Behind a hatch in a field robot's front, the user turns the battery isolator and plugs in the charger. Design the panel that carries both and keeps fingers off the live terminals behind. We build five a year.

The hatch covers an opening in the pan's front slope, which rises forward at 45°. Measure from the fold between floor and slope, on the outer faces, at the middle. The opening is 540 mm wide and runs from 14 to 82 mm up the slope. Floor and slope are 2.28 mm aluminium 5052; the slope is 134 mm long. Battery trays 25 mm high stand on the floor from 11.2 mm behind the fold.

The isolator sits behind the panel at x -37, 52 mm up, held by two M4 screws 58 mm apart; its 40 mm knob stands 23 mm proud. The charge socket has an M22 thread, at x 45 and the same height. Both must stay behind the slope's outer face when shut. Loads are those of a hand.

The knob sets the depth: it stands 23 mm proud, so I place the panel's face 30 mm behind the slope's outer face and parallel to it.

Run straight down, that face would meet the floor about 40 mm behind the fold, inside the battery trays. So the panel stands on an upright foot 8.7 mm behind the fold, which just clears the trays, and leans forward from 31 mm above the floor sheet. At the top, 126 mm up the slope, a flange turns back to the slope's inner face. The result is a shallow trough 550 mm wide, 5 mm wider than the opening at each end. With open ends, the 27.7 mm between face and slope would let fingers or a slim hand round the panel toward the live terminals. So a plate of the same 2.28 mm sheet is welded into each end, reaching to the slope's inner face. Its lower edge stays 5 mm above the floor sheet: water runs out there, and a finger doesn't fit through.

Laser-cut and folded 5052 of 2.28 mm welds to the pan, and its two bends stiffen it against a push on the plug. The holes are 41 mm for the knob, 4.5 mm for the screws and 22.3 mm for the socket. It is powder-coated with the body.

CAD program (build123d, mm):

```python
"""Service panel. A trough behind the hatch. It bears isolator and charge socket, and keeps the hand off their terminals; a welded plate closes each end

The origin lies on the floor's outer face, 242.72 mm behind the fold between floor and slope. -y is forward, z is up, and x runs to the right as seen from the front.
"""

import math
from build123d import *

SKIN, SKIN_R = 2.28, 2.5  # sheet thickness and inside bend radius
HALF_L = 340
SLOPE = 95
PAN_INSET = {1: SKIN, -1: 4}  # 1 is the pan, here called belly; -1 is not used for this panel
PAN_EDGE = {way: HALF_L - inset - SLOPE for way, inset in PAN_INSET.items()}  # 1: from the origin forward to the fold between floor and slope
PANEL_W, PANEL_DEPTH, PANEL_FOOT, PANEL_TO = 550, 30, -234, 126  # width, depth of the face behind the slope's outer face, y of the foot, and the flange's place up the slope
PANEL_UP, ISOLATOR_X, CHARGE_X, ISOLATOR_PITCH, KNOB_D = 52, -37, 45, 58, 40  # isolator and charge socket on it
DRAIN = 5  # under each end plate: water runs out, and no finger gets in
SIDES = {-1: "left", 1: "right"}


def folded(panels, inward, thickness=SKIN, radius=SKIN_R):
    """A bent sheet from the sharp-cornered outlines of its panels on one of its two faces.

    inward points from the first panel into the metal. The first edge of each further panel lies on an edge of an earlier one, and becomes a bend.
    """
    panels = [[Vector(p) for p in panel] for panel in panels]
    edges = [list(zip(panel, panel[1:] + panel[:1])) for panel in panels]
    normals = [sum((a.cross(b) for a, b in rim), Vector()).normalized() for rim in edges]
    metal, trims, bends = [Vector(inward).normalized()], [[] for _ in panels], []
    for k in range(1, len(panels)):
        a, b = edges[k][0]
        along = (b - a).normalized()
        parent, p, q = next((i, p, q) for i in range(k)
                            for p, q in edges[i] if all((v - p).length + (q - v).length - (q - p).length < 1e-6 for v in (a, b)))
        back, onward = normals[parent].cross((q - p).normalized()), normals[k].cross(along)
        angle, axis = (-back).get_angle(onward), onward.cross(back).normalized()
        depth = radius + thickness if onward.dot(metal[parent]) > 0 else -radius
        setback = abs(depth) * math.tan(math.radians(angle / 2))
        metal.append(metal[parent].rotate(Axis((0, 0, 0), axis), angle))
        start, end = a - along * 1.25 * thickness, b + along * 1.25 * thickness  # with the bend reliefs
        for i, way in ((parent, back), (k, onward)):
            trims[i].append([start - way, end - way, end + way * setback, start + way * setback])
        root = [a + back * setback, b + back * setback]
        section = Face(Wire.make_polygon(root + [v + metal[parent] * thickness for v in root[::-1]]))
        bends.append((section, Axis(root[0] + metal[parent] * depth, axis), angle))
    with BuildPart() as sheet:
        for panel, side, trim in zip(panels, metal, trims):
            plane = Plane(panel[0], x_dir=panel[1] - panel[0], z_dir=side)
            with BuildSketch(plane, mode=Mode.PRIVATE) as flat:
                for k, outline in enumerate([panel, *trim]):
                    Polygon(*[tuple(plane.to_local_coords(p))[:2] for p in outline], align=None, mode=Mode.SUBTRACT if k else Mode.ADD)
            extrude(flat.sketch.faces().sort_by(SortBy.AREA)[-1], thickness, dir=side)
        for section, axis, angle in bends:
            revolve(section, axis, angle)
    return sheet.part


def holes(plane, d, points, depth=12):
    """Round cutters through a sheet that lies in plane."""
    with BuildPart(plane) as cutters:
        with Locations(*points):
            Cylinder(d / 2, depth)
    return cutters.part


BELLY_FRONT = Plane((0, -PAN_EDGE[1], 0), x_dir=(1, 0, 0), z_dir=(0, -1, -1))
PANEL_FACE = BELLY_FRONT.offset(-PANEL_DEPTH)
ISOLATOR_HOLES = [(s * ISOLATOR_PITCH / 2, 0) for s in SIDES]


def strip_panels(section, width):
    """Panels of a strip that is bent along (y, z) corners."""
    return [[(-width / 2, *a), (width / 2, *a), (width / 2, *b), (-width / 2, *b)] for a, b in zip(section, section[1:])]


knee = PANEL_FACE.origin.Z + PANEL_FACE.origin.Y - PANEL_FOOT
top, edge = (tuple(PANEL_FACE.from_local_coords((0, PANEL_TO, z)))[1:] for z in (0, PANEL_DEPTH - SKIN))
low = SKIN + DRAIN
# (y, z) corners of an end plate, from the foot round to the slope's inner face; it is drawn up to 1 mm into the folded sheet, where the weld joins them
end_plate = [(PANEL_FOOT + 1, low), (PANEL_FOOT + 1, knee), (top[0], top[1] + 1), edge, (sum(edge) - low, low)]
with BuildPart() as panel:
    add(folded(strip_panels([(PANEL_FOOT, SKIN), (PANEL_FOOT, knee), top, edge], PANEL_W), (0, 1, 0)))
    with BuildSketch(*[Plane.YZ.offset(s * (PANEL_W - SKIN) / 2) for s in SIDES]):
        Polygon(*end_plate, align=None)
    extrude(amount=SKIN / 2, both=True)
    add(holes(PANEL_FACE, KNOB_D + 1, [(ISOLATOR_X, PANEL_UP)]), mode=Mode.SUBTRACT)
    add(holes(PANEL_FACE, 4.5, [(ISOLATOR_X + x, PANEL_UP) for x, y in ISOLATOR_HOLES]), mode=Mode.SUBTRACT)
    add(holes(PANEL_FACE, 22.3, [(CHARGE_X, PANEL_UP)]), mode=Mode.SUBTRACT)

result = panel.part
```
